Bias current must not pass through ball bearings, so at each of four stations we bridge two joints with a small sliding contact. I'd like one part for both places.

In both, an M4 screw holds the contact on a flat face, and the surface it rubs on is parallel to that face, 3.55 mm away. The rubbing point should lie about 13 mm from the screw. In the first place it rubs on the side of a cradle that swings 46 degrees each way; bare metal there runs from 14 to 21 mm from the pivot, and the screw is 31 mm from it. In the second it rubs on the 7 mm end of a shaft turning at 60 rpm, with the screw 12 mm from the shaft's axis. Each carries about 1.3 A in high vacuum, without oil, below 100 C. A light touch is enough. Sixteen a year.

Since both gaps are 3.55 mm, one stepped strip serves both. It is phosphor bronze in spring temper, 0.3 mm thick and 7 mm wide, laser cut and bent twice by 30 degrees: a flat foot, a short ramp and a level tip 5 mm long. The ramp lifts the strip 3.25 mm, which with its own thickness fills the gap.

The foot's hole is 4.2 mm, close on the M4 screw, so the strip can't wander far. From there to the middle of the tip is 13 mm. On the cradle the tip rubs 18 mm from the pivot; on the shaft it rubs 1 mm off centre, where the sliding speed is low.

This is the shape as fitted. The arm is short and gives about 8.5 N/mm, so it is set only 0.2 to 0.3 mm higher before fitting. That presses with roughly 2 N and keeps the stress near 200 MPa or below.

CAD program (FreeCAD, mm):

```python
"""Wiper spring. Two at each station carry the bias past the bearings: one presses on the cradle's side, one on the spindle's tail."""

import math
import FreeCAD as App
import Part
from FreeCAD import Vector

SUN_M, SUN_Z, PLANET_Z = 1.5, 96, 48
MITRE_BACK = 24
F6901 = (12, 24, 6, 26.5, 1.5)
FLANGE = F6901[4]
PIVOT_R = 80
PLANET_Y = -math.sqrt((SUN_M * (SUN_Z + PLANET_Z) / 2) ** 2 - PIVOT_R**2)
SUPPORT_T = 15
SUPPORT_OUT = -PLANET_Y - MITRE_BACK - FLANGE
SUPPORT_IN = SUPPORT_OUT - SUPPORT_T
CRADLE_W = 57
WIPER_T = 0.3
WIPER_W = 7
WIPER_ANGLE = 30
WIPER_FOOT = 8
WIPER_TIP = 5
WIPER_RISE = SUPPORT_IN - CRADLE_W / 2 - WIPER_T


def ramp(rise, angle, t):
    """The flat length between two opposite bends, of inner radius 2 t, that offsets a strip by rise."""
    return (rise - 5 * t * (1 - math.cos(math.radians(angle)))) / math.sin(math.radians(angle))


def fold(strip, width):
    """A strip is (thickness, inner radius, flat lengths, angles between them); it starts on z = 0 along +X. Gives its flats and bends as one solid, centred on y = 0."""
    t, radius, lengths, angles = strip
    under, over = Vector(0, 0, 0), Vector(0, 0, t)
    at = App.Placement(Vector(0, -width / 2, 0), App.Rotation())
    start = Part.LineSegment(at.multVec(over), at.multVec(under)).toShape()
    lower, upper = [], []
    for length, angle in zip(lengths, (*angles, 0)):
        end = at * App.Placement(Vector(length, 0, 0), App.Rotation())
        lower.append(Part.LineSegment(at.multVec(under), end.multVec(under)).toShape())
        upper.append(Part.LineSegment(end.multVec(over), at.multVec(over)).toShape())
        at = end
        if angle:
            centre = Vector(0, 0, radius + t if angle > 0 else -radius)
            middle = end * App.Placement(Vector(0, 0, 0), App.Rotation(Vector(0, -1, 0), angle / 2), centre)
            at = end * App.Placement(Vector(0, 0, 0), App.Rotation(Vector(0, -1, 0), angle), centre)
            lower.append(Part.Arc(end.multVec(under), middle.multVec(under), at.multVec(under)).toShape())
            upper.append(Part.Arc(at.multVec(over), middle.multVec(over), end.multVec(over)).toShape())
    tip = Part.LineSegment(at.multVec(under), at.multVec(over)).toShape()
    profile = Part.Face(Part.Wire([start, *lower, tip, *upper[::-1]]))
    return profile.extrude(Vector(0, width, 0))


WIPER = (WIPER_T, 2 * WIPER_T, (WIPER_FOOT + 0.5, ramp(WIPER_RISE, WIPER_ANGLE, WIPER_T), WIPER_TIP), (WIPER_ANGLE, -WIPER_ANGLE))

wiper = fold(WIPER, WIPER_W)
wiper = wiper.cut(Part.makeCylinder(4.2 / 2, WIPER_T, Vector(WIPER_FOOT / 2, 0, 0)))

result = wiper
Part.show(result)
```
